This part is the output of a robot joint reducer: the arm bolts to it, and it holds the front ends of two crankshafts. Heights are from the unit's rear face; angles from the crank line.

The arm sits at 65 on a 105 h6 register, with M10 bolts at 90 and 270 degrees on a 65 circle and 35 degrees to either side of those on a 75 circle. A lip seal runs on the 105 diameter from 53 to 59. It closes the running gap only; the arm closes the grease space at the output face. The main bearing, 94 bore, sits at 40 to 51. Tapered crank bearings, 28 x 10, sit at 41 to 51, 27.5 either side of centre; their cups, 8 wide, reach from 43 to 51, each backed by a 0.5 shim. Above them turn gears of 44.2 diameter, from 56 to 61.5, driven by a central pinion, 14.8 over its teeth, that comes in from the rear.

A rear flange with its face at 21 holds the cranks' other ends. You must reach it through two discs that orbit by 0.9 and are open between radii 18.5 and 39.5, within about 45 degrees of the 90 and 270 lines. Half of the 833 N m peak crosses that joint, and so does part of the arm's 882 N m of tilt. We build 5,000 a year.

The link to the rear flange is cast on as two posts, from radius 20 to 38 and 84 degrees wide. Milled from solid, they would leave most of their 20 mm length as chips, so the part is sand cast in ductile iron, then turned, milled, bored and tapped.

Half the peak is 417 N m. Four M8 threads at radius 30 clamp about 23 kN each, and friction at 0.15 holds 414 N m. That leaves no margin, and tilt comes on top, so each post also has a reamed hole for a 6 mm dowel. The dowels sit at 27 and 31 mm from centre, unequal, so the flange fits one way only.

Two 45 mm pockets, open to the output face, give the gears 0.4 mm all round and leave about 4 mm of iron to the nearest M10 threads. A groove in each crank bore takes a circlip behind the shim. The centre bore of 22 lets the pinion's teeth through with 3.6 mm a side. Crank bores, bearing seat and seal track are ground with the rear flange screwed on, so that both ends of each crank line up.

The model, in build123d:

```python
"""Output carrier."""

from math import cos, radians, sin, tan
from build123d import *

LENGTH = 65
BAND_TOP = 40  # the two discs run between BAND_BOTTOM and BAND_TOP
BAND_BOTTOM = 22
WASHER_T = 1
CARRIER_BOTTOM = BAND_TOP + WASHER_T
POST_END = BAND_BOTTOM - WASHER_T
LEAD_IN = 0.5
EDGE = 0.3
PRESS = 0.02  # interference of the main bearings' rings
LIGHT_PRESS = 0.01  # of the crank bearings' cones and cups, and of the dowels
MAIN_BORE = 94
MAIN_W = 11
FRONT_SHOULDER = BAND_TOP + MAIN_W
BOSS_D = 105
BOSS_CHAMFER = 0.8
OUTPUT_THREAD = 10
OUTPUT_SINK = 10.6
OUTPUT_DEPTH = 16
OUTPUT_DRILL = 8.5
OUTPUT_DRILL_DEPTH = 20
OUTPUT_MIDDLE_R = 32.5
OUTPUT_SIDE_R = 37.5
OUTPUT_SIDE_ANGLE = 35
POCKET_D = 45
POCKET_FLOOR = 55  # under the gears
MOUTH_D = 38
MOUTH_FLOOR = 62
RECESS_D = 35
CENTRE_BORE = 22
POST_INNER_R = 20
POST_OUTER_R = 38
POST_HALF_ANGLE = 42
POST_CORNER = 8
SCREW_D = 8
SCREW_R = 30
SCREW_ANGLE = 25
SCREW_THREAD_DEPTH = 16
SCREW_DRILL = 6.8
SCREW_DRILL_DEPTH = 19
DOWEL_D = 6
DOWEL_HOLE = DOWEL_D - LIGHT_PRESS
DOWEL_REAM_DEPTH = 11
DOWEL_DRILL = 5.8
DOWEL_DRILL_DEPTH = 13
DOWEL_PLACES = [(0, 27), (0, -31)]  # unequal, so that the rear flange fits one way only
CRANK_R = 27.5
CUP_D = 28
CUP_SEAT_D = CUP_D - LIGHT_PRESS
TAPER_W = 10
SHIM_T = 0.5
BORE_CLIP_T = 1.2
BORE_GROOVE_D = 29.4
BORE_GROOVE_W = 1.3
FRONT_CLIP = CARRIER_BOTTOM + TAPER_W + SHIM_T
FRONT_GROOVE = FRONT_CLIP + BORE_CLIP_T - BORE_GROOVE_W
ON_FLOOR = (Align.CENTER, Align.CENTER, Align.MIN)


def polar(r, angle):
    return r * cos(radians(angle)), r * sin(radians(angle))


CRANK_PLACES = [(CRANK_R, 0), (-CRANK_R, 0)]
OUTPUT_PLACES = [polar(r, row + angle) for row in (90, 270)
                 for r, angle in ((OUTPUT_SIDE_R, -OUTPUT_SIDE_ANGLE), (OUTPUT_MIDDLE_R, 0), (OUTPUT_SIDE_R, OUTPUT_SIDE_ANGLE))]
SCREW_PLACES = [polar(SCREW_R, row + side * SCREW_ANGLE) for row in (90, 270) for side in (-1, 1)]


def at_level(places, z):
    return [(x, y, z) for x, y in places]


def half_section(points):
    """The face through (radius, height) points that is revolved about Z."""
    with BuildSketch(Plane.XZ) as section:
        with BuildLine():
            Polyline(points, close=True)
        make_face()
    return section.sketch


def drilled(d, depth, point_angle=140):
    """A blind hole with the drill's point, going up from the origin."""
    with BuildPart() as hole:
        revolve(half_section([(0, 0), (d / 2, 0), (d / 2, depth), (0, depth + d / 2 / tan(radians(point_angle / 2)))]), Axis.Z)
    return hole.part


def posts(grow=0):
    """The two posts' sections; grow would widen them all round, and stays 0 here."""
    with BuildSketch() as sectors:
        Circle(POST_OUTER_R)
        Circle(POST_INNER_R, mode=Mode.SUBTRACT)
        with PolarLocations(0, 2):
            Polygon((0, 0), polar(BOSS_D, POST_HALF_ANGLE - 90), polar(BOSS_D, 90 - POST_HALF_ANGLE), align=None, mode=Mode.SUBTRACT)
        fillet(sectors.vertices(), POST_CORNER)
        if grow:
            offset(amount=grow)
    return sectors.sketch


def crank_bore(bottom, top, groove):
    """The seat of a bearing cup, with its circlip groove and a lead-in at each end."""
    r, deep = CUP_SEAT_D / 2, BORE_GROOVE_D / 2
    with BuildPart() as bore:
        revolve(half_section([
            (0, bottom), (r + EDGE, bottom), (r, bottom + EDGE), (r, groove), (deep, groove), (deep, groove + BORE_GROOVE_W),
            (r, groove + BORE_GROOVE_W), (r, top - EDGE), (r + EDGE, top), (0, top)]), Axis.Z)
    return bore.part


boss, seat, bore = BOSS_D / 2, (MAIN_BORE + PRESS) / 2, CENTRE_BORE / 2
with BuildPart() as carrier:
    revolve(half_section([
        (bore, CARRIER_BOTTOM), (seat - LEAD_IN, CARRIER_BOTTOM), (seat, CARRIER_BOTTOM + LEAD_IN), (seat, FRONT_SHOULDER),
        (boss - EDGE, FRONT_SHOULDER), (boss, FRONT_SHOULDER + EDGE), (boss, LENGTH - BOSS_CHAMFER), (boss - BOSS_CHAMFER, LENGTH),
        (MOUTH_D / 2 + EDGE, LENGTH), (MOUTH_D / 2, LENGTH - EDGE), (MOUTH_D / 2, MOUTH_FLOOR), (RECESS_D / 2, MOUTH_FLOOR), (RECESS_D / 2, POCKET_FLOOR),
        (bore + LEAD_IN, POCKET_FLOOR), (bore, POCKET_FLOOR - LEAD_IN)]), Axis.Z)
    with BuildSketch(Plane.XY.offset(POST_END)):  # posts
        add(posts())
    extrude(amount=CARRIER_BOTTOM - POST_END)
    with Locations(at_level(CRANK_PLACES, LENGTH)):
        CounterSinkHole(POCKET_D / 2, POCKET_D / 2 + EDGE, LENGTH - POCKET_FLOOR, 90)
    with Locations(CRANK_PLACES):
        add(crank_bore(CARRIER_BOTTOM, POCKET_FLOOR, FRONT_GROOVE), mode=Mode.SUBTRACT)
    with Locations(at_level(OUTPUT_PLACES, LENGTH)):
        CounterSinkHole(OUTPUT_THREAD / 2, OUTPUT_SINK / 2, OUTPUT_DEPTH, 90)
        add(drilled(OUTPUT_DRILL, OUTPUT_DRILL_DEPTH), rotation=(180, 0, 0), mode=Mode.SUBTRACT)
    with Locations(at_level(SCREW_PLACES, POST_END)):
        Cylinder(SCREW_D / 2, SCREW_THREAD_DEPTH, align=ON_FLOOR, mode=Mode.SUBTRACT)
        add(drilled(SCREW_DRILL, SCREW_DRILL_DEPTH), mode=Mode.SUBTRACT)
        Cone(SCREW_D / 2 + EDGE, SCREW_D / 2, EDGE, align=ON_FLOOR, mode=Mode.SUBTRACT)
    with Locations(at_level(DOWEL_PLACES, POST_END)):
        Cylinder(DOWEL_HOLE / 2, DOWEL_REAM_DEPTH, align=ON_FLOOR, mode=Mode.SUBTRACT)
        add(drilled(DOWEL_DRILL, DOWEL_DRILL_DEPTH), mode=Mode.SUBTRACT)
        Cone(DOWEL_HOLE / 2 + EDGE, DOWEL_HOLE / 2, EDGE, align=ON_FLOOR, mode=Mode.SUBTRACT)

result = carrier.part
```
